- What it does: carries the free rear wheel of a toy car and ties it to the body.
- Datum: wheel axis at the centre plane; x toward the drum axis, y square to it and upward, z outward; mm.
- Wheel: hub face at z 19.9, middle at z 22.5. It turns with a 2 mm axle, whose 2.8 head bears outward at z 10.9.
- Spacer to the other leg: bore 5.33, 3 deep, end face at z 10.5.
- Body post: at (14.4, 2.4), shoulder at z 13.1, then a 3.3 pilot to z 14.7; takes a 1.4 × 8 screw with a 2.7 head.
- Drum end: z 14.7, centred at (29.6, 0), with a 1.8 hole at (34.2, 3.1).
- Two 1 mm leads lie in open slots in the drum's edge near x 21, at z 11.7, at the foot of a window 4.8 wide, centred on y 0 and open outward. They must not climb out.
- 5.6 N upward at the wheel; 60 °C in the sun.
- 100,000 a year. This side of the car shows.

No gears run outside this leg, so it can be deep. It is an ABS moulding shaped as an open box, 10.3 mm high with 1.2 mm walls, smooth outside and hollow toward the car, except round the bearing, where the hollow faces the wheel. A solid bar of that size would sink and cool slowly.

The bearing reaches right up to the wheel and is 8.7 mm long. Its bore is drafted from 2.33 to 2.15 mm, narrowest beside the wheel, where the load is. At the inner end a 5.4 mm spigot presses into the spacer.

A socket of 3.4 mm fits over the body's pilot, and a peg in the ring at the drum stops rotation. The screw head sits in a 3.2 mm recess, below the surface.

From the neck a tongue 1.2 mm thick reaches in to 0.1 mm above the lead slots. Screwing on the leg shuts the leads in, with no clip of their own.

CAD program (build123d, mm):

```python
"""Right leg. x runs from the rear axle to the drum axis, z outward from the centre plane."""

from math import acos, atan2, cos, degrees, hypot, radians, sin, tan
from build123d import *

TRACK = 45
LEG_LENGTH, LEG_ANGLE = 29.6, 32  # rear axle to drum axis
WALL = 1.2
DRAFT = 0.6
PEG_D, PEG_PLAY = 1.8, 0.1  # the peg and the body's pilot only locate; the screw holds the leg
PLAY = 0.15
FLOAT = 0.15  # end float on each side
LEAD_IN = 0.3
BLEND = 0.4  # on the edges that show
SCREW_CLEAR_D = 1.6
SCREW_RECESS_D = 3.2
PINION = (0.4, 9, 0.3, 0.02)
COMPOUND_WHEEL = (0.4, 30, -0.3, 0.08)
COMPOUND_PINION = (0.4, 10, 0.3, 0.02)
OUTPUT_GEAR = (0.4, 33, -0.3, 0.08)
DRIVE_GEAR = (0.7, 18, 0, 0.06)
WHEEL_GEAR = (0.7, 22, 0, 0.16)
OUTPUT_ANGLE = 42  # from the rear axle to the output shaft
JOURNAL_D = 2
STUB_LENGTH = 13
PIN_SEAT = 4
HUB_END = 2.6
CORE_R, CORE_HALF = 8.4, 14.7
BOSS_R = 2.2
PILOT_R = 1.7
WINDOW_HALF = 2.4
SILL_TOP = 11.7
LEG_R, LEG_END, LEG_FACE, LEG_DEPTH = 5.15, 18.5, 17, 3.8
RING_R, RING_BORE_R, RING_FACE, NECK_WIDTH = 6.7, 4.3, 17.5, 5.6
LEG_SCREW_ON_LEG, LEG_SCREW_SEAT, LEG_SCREW_RING_R = (14.4, 2.4), 15.9, 2.4
RING_PEG_R, RING_PEG_ANGLE, RING_PEG_LENGTH = 5.5, 124, 2.2
HOUSING_HALF = 10.5
SPUD_R = 2.7
SPUD_LENGTH = 3
HEAD_ROOM_R = 1.6
SIDE_GAP = 0.1


def polar(radius, angle, at=(0, 0)):
    return (at[0] + radius * cos(radians(angle)), at[1] + radius * sin(radians(angle)))


def turned(point, angle, at=(0, 0)):
    return polar(point[1], angle + 90, polar(point[0], angle, at))


def bearing(start, end):
    return degrees(atan2(end[1] - start[1], end[0] - start[0]))


def centres(first, second):
    return first[0] * (first[1] + second[1]) / 2


MOTOR = (0, 0)
AXLE = polar(LEG_LENGTH, LEG_ANGLE + 180)
OUTPUT = polar(centres(DRIVE_GEAR, WHEEL_GEAR), OUTPUT_ANGLE, AXLE)
FIRST_SPAN, SECOND_SPAN, TRAIN_SPAN = centres(PINION, COMPOUND_WHEEL), centres(COMPOUND_PINION, OUTPUT_GEAR), hypot(*OUTPUT)
MOTOR_ANGLE = bearing(MOTOR, OUTPUT) - degrees(acos((FIRST_SPAN**2 + TRAIN_SPAN**2 - SECOND_SPAN**2) / (2 * FIRST_SPAN * TRAIN_SPAN)))
RING_PEG = polar(RING_PEG_R, MOTOR_ANGLE - RING_PEG_ANGLE)
LEG_INSIDE = LEG_FACE - LEG_DEPTH
AXLE_TIP = PIN_SEAT - HUB_END  # beyond the wheel's middle
STUB_HEAD = TRACK / 2 + AXLE_TIP - STUB_LENGTH
UP = (Align.CENTER, Align.CENTER, Align.MIN)


def level(z):
    return Plane.XY.offset(z)


def post(at, radius, start, end, mode=Mode.ADD, taper=0):
    """A round boss or hole along z, which narrows by taper from start to end."""
    with Locations(Plane((*at, start), z_dir=(0, 0, end - start))):
        if taper:
            Cone(radius, radius - abs(end - start) * tan(radians(taper)), abs(end - start), align=UP, mode=mode)
        else:
            Cylinder(radius, abs(end - start), align=UP, mode=mode)


def peg(at, radius, start, end):
    """A peg along z with a lead-in at its end."""
    neck = end - LEAD_IN if end > start else end + LEAD_IN
    post(at, radius, start, neck)
    post(at, radius, neck, end, taper=30)


def bore(at, diameter, mouth, end):
    """A hole along z with a lead-in at its mouth."""
    post(at, diameter / 2, mouth, end, Mode.SUBTRACT)
    post(at, diameter / 2 + LEAD_IN * tan(radians(30)), mouth, mouth + (LEAD_IN if end > mouth else -LEAD_IN), Mode.SUBTRACT, 30)


def leg_ring(neck_start):
    """The ring that lies on the end of the grey drum, with its neck and peg."""
    with BuildPart() as ring:
        with BuildSketch(level(CORE_HALF)):
            with Locations((neck_start, 0)):
                Rectangle(LEG_LENGTH - neck_start, NECK_WIDTH, align=(Align.MIN, Align.CENTER))
            with Locations((LEG_LENGTH, 0)):
                Circle(RING_R)
        extrude(amount=RING_FACE - CORE_HALF)
        post((LEG_LENGTH, 0), RING_BORE_R, CORE_HALF, RING_FACE, Mode.SUBTRACT, DRAFT)
        fillet(ring.faces().sort_by(Axis.Z)[-1].edges(), BLEND)
        with BuildSketch(level(CORE_HALF)):  # coring
            start, end = neck_start + WALL, LEG_LENGTH - RING_BORE_R - WALL
            with Locations(((start + end) / 2, 0)):
                RectangleRounded(end - start, NECK_WIDTH - 2 * WALL, 0.4)
        extrude(amount=RING_FACE - CORE_HALF - WALL, mode=Mode.SUBTRACT)
        peg(turned(RING_PEG, -LEG_ANGLE, (LEG_LENGTH, 0)), (PEG_D - PEG_PLAY) / 2, CORE_HALF, CORE_HALF - RING_PEG_LENGTH)
    return ring.part


def leg_outline(inset=0):
    """The right leg as seen from the centre plane."""
    with BuildSketch(Plane((0, 0, LEG_FACE - inset), x_dir=(1, 0, 0), z_dir=(0, 0, -1))) as outline:
        Circle(LEG_R - inset)
        Rectangle(LEG_END - inset, 2 * (LEG_R - inset), align=(Align.MIN, Align.CENTER))
    return outline.sketch


spud_end, pocket_floor = HOUSING_HALF - SPUD_LENGTH, STUB_HEAD + WALL + FLOAT
with BuildPart() as leg:
    extrude(leg_outline(), LEG_DEPTH, taper=DRAFT)
    extrude(leg_outline(WALL), LEG_DEPTH, taper=-DRAFT, mode=Mode.SUBTRACT)
    post((0, 0), LEG_R, LEG_FACE, HOUSING_HALF, taper=DRAFT)
    fillet(leg.faces().sort_by(Axis.Z)[-1].edges(), BLEND)
    post((0, 0), LEG_R - WALL, LEG_FACE, pocket_floor, Mode.SUBTRACT, DRAFT)
    post((0, 0), BOSS_R, pocket_floor, TRACK / 2 - HUB_END - FLOAT, taper=DRAFT)  # wheel bearing
    peg((0, 0), SPUD_R, HOUSING_HALF, spud_end)
    post((0, 0), HEAD_ROOM_R + 0.05, spud_end, STUB_HEAD + FLOAT, Mode.SUBTRACT, DRAFT)
    post((0, 0), (JOURNAL_D + PLAY) / 2 + 0.09, STUB_HEAD + FLOAT, TRACK / 2 - HUB_END - FLOAT, Mode.SUBTRACT, DRAFT)
    add(leg_ring(LEG_END - WALL))
    with BuildSketch(level(LEG_INSIDE)):  # socket for the body's post, which fills the leg's corner
        with Locations(LEG_SCREW_ON_LEG):
            Circle(PILOT_R + 0.9)
            with Locations((0, -PILOT_R - 0.9)):
                Rectangle(LEG_END - WALL / 2 - LEG_SCREW_ON_LEG[0], LEG_R - WALL / 2 - LEG_SCREW_ON_LEG[1] + PILOT_R + 0.9, align=(Align.MIN, Align.MIN))
    extrude(amount=LEG_DEPTH - WALL)
    bore(LEG_SCREW_ON_LEG, 2 * PILOT_R, LEG_INSIDE, CORE_HALF)
    post(LEG_SCREW_ON_LEG, LEG_SCREW_RING_R, LEG_FACE - BLEND, RING_FACE - 0.1, taper=20)
    post(LEG_SCREW_ON_LEG, SCREW_RECESS_D / 2, RING_FACE, LEG_SCREW_SEAT, Mode.SUBTRACT)
    post(LEG_SCREW_ON_LEG, SCREW_CLEAR_D / 2, LEG_SCREW_SEAT, CORE_HALF, Mode.SUBTRACT)
    with BuildSketch(Plane((LEG_LENGTH - CORE_R + 0.3, 0, RING_FACE - WALL), x_dir=(1, 0, 0), z_dir=(0, 0, -1))):  # tongue that shuts the leads in their slots
        Rectangle(WALL, 2 * (WINDOW_HALF - SIDE_GAP))
    extrude(amount=RING_FACE - WALL - SILL_TOP - SIDE_GAP, taper=DRAFT)

result = leg.part
```
